First reduction gear of a model servo, turning freely on a fixed 1.5 mm steel pin. Heights are from the underside of its large wheel.

- Driven at 5:1 by a 10-tooth pinion: module 0.3, 20°, profile shift +0.4, centres 9 mm, teeth from −0.1 to 1.9 mm.
- Drives, at 4:1, a 36-tooth wheel: module 0.4, 25° stub teeth, shift −0.2, centres 9 mm, teeth from 1.2 to 2.4 mm. Tooth force 10 N at stall.
- Thrust faces: a fixed boss at −0.05 mm and another gear at 2.6 mm.
- Up to 3,600 rpm, greased, −10 to 50 °C, in a case that may get damp.
- Quiet, low-priced; 50,000 a year.

Both tooth sets are moulded in one piece of acetal, which runs well in grease on steel and does not swell in damp as nylon does. The ratios call for 50 teeth driven and 9 driving.

The 36-tooth wheel passes 1.2 mm above the datum, so the large wheel gets a 1.0 mm face and 0.2 mm of air. The small pinion rises to 2.55 mm, which leaves 0.05 mm below the next gear. Its roots are fully round, with 0.66 mm of acetal between them and the bore. Root stress at 10 N is estimated at 73 MPa, to be tested.

The bore is 1.54 mm, held between 1.52 and 1.585. Cooling to −10 °C takes only about 0.005 mm off it, so it stays free. Three gates enter dimples 0.4 mm deep in the underside, where their stubs cannot touch the thrust face.

The part in CadQuery (millimetres):

```python
"""First gear."""

import math
import cadquery as cq

FINE_LEAD_IN = 0.15
HOBBED = (20, 0.4, 1, (1.75, 1.9), 0.045)
MOULDED = (25, 0.2, 0.92, (1.57, 1.6), 0.06)  # stub teeth, equally strong on pinion and wheel, contact ratio 1.2
STAGE_1 = (0.3, 10, 50, 1.0, HOBBED)  # 2.8 N, 36 MPa
STAGE_2 = (0.4, 9, 36, 1.2, MOULDED)  # 10 N, 73 MPa
Z_DECK = 22
GEAR_GAP = 0.2
END_PLAY = 0.05
Z_FIRST = Z_DECK + GEAR_GAP
Z_SECOND = Z_FIRST + STAGE_1[3] + GEAR_GAP
Z_THIRD = Z_SECOND + STAGE_2[3] + GEAR_GAP
FIRST_GEAR_H = Z_THIRD - END_PLAY - Z_FIRST
PIN_D = 1.5
GEAR_BORE = PIN_D + 0.04
GATES, GATE_R, DIMPLE_D, DIMPLE_H = 3, 4.2, 1.6, 0.4  # pin gates in a ring, sunk clear of the thrust faces


def tip_radius(stage, wheel=True):
    module, pinion_teeth, wheel_teeth, _, (_, shift, addendum, *_) = stage
    return module * (wheel_teeth / 2 + addendum - shift if wheel else pinion_teeth / 2 + addendum + shift)


def polar(radius, angle):
    return radius * math.cos(angle), radius * math.sin(angle)


def teeth(stage, wheel, turned=False):
    """Involute outline with a tooth (turned: a gap) toward +x. Each root is one round that runs into both flanks."""
    module, count = stage[0], stage[1 + wheel]
    pressure_angle, pinion_shift, _, depths, backlash = stage[4]
    shift, alpha = -pinion_shift if wheel else pinion_shift, math.radians(pressure_angle)
    pitch_r, tip_r, step = module * count / 2, tip_radius(stage, wheel), 2 * math.pi / count
    base_r = pitch_r * math.cos(alpha)
    foot_r = tip_r - depths[wheel] * module
    thickness = module * (math.pi / 2 + 2 * shift * math.tan(alpha)) - backlash * wheel

    def roll(radius):
        return math.acos(min(1, base_r / radius))  # inside the base circle the flank is radial

    def half(radius):
        return thickness / (2 * pitch_r) + math.tan(alpha) - alpha - math.tan(roll(radius)) + roll(radius)

    gap = step / 2 - half(foot_r)
    slope = gap + roll(foot_r)
    root_r = foot_r * (math.cos(gap) - math.sin(gap) * (1 - math.sin(slope)) / math.cos(slope))
    # A wheel's flank is one arc, a pinion's two
    flank = [foot_r + (tip_r - foot_r) * part for part in ((0, 0.45, 1) if wheel else (0, 0.1, 0.3, 0.6, 1))]
    points = []
    for k in range(count):
        at = (k + turned / 2) * step
        rising, falling = ([polar(r, at + side * half(r)) for r in flank] for side in (-1, 1))
        points += [*rising, polar(tip_r, at), *falling[::-1], polar(root_r, at + step / 2)]
    outline = cq.Workplane("XY").moveTo(*points[0])
    for middle in range(1, len(points), 2):
        outline = outline.threePointArc(points[middle], points[(middle + 1) % len(points)])
    return outline.close()


def gate_spots(radius):
    """A ring of pin gates, the first toward -x."""
    return [polar(radius, math.pi + k * 2 * math.pi / GATES) for k in range(GATES)]


# In the underside: what is left of a gate stays below the face
gate_dimple = cq.Solid.makeCone(DIMPLE_D / 2, DIMPLE_D / 2 - DIMPLE_H, DIMPLE_H)
bore_lead_in = cq.Solid.makeCone(GEAR_BORE / 2 + FINE_LEAD_IN, GEAR_BORE / 2 - FINE_LEAD_IN, 2 * FINE_LEAD_IN)

gear = (
    teeth(STAGE_1, wheel=True, turned=True)
    .extrude(STAGE_1[3])
    .union(teeth(STAGE_2, wheel=False).extrude(FIRST_GEAR_H))
    .pushPoints(gate_spots(GATE_R))
    .eachpoint(gate_dimple, combine="cut")
    .cut(cq.Workplane("XY").circle(GEAR_BORE / 2).extrude(FIRST_GEAR_H))
    .cut(cq.Workplane(obj=bore_lead_in))
)

result = gear
```
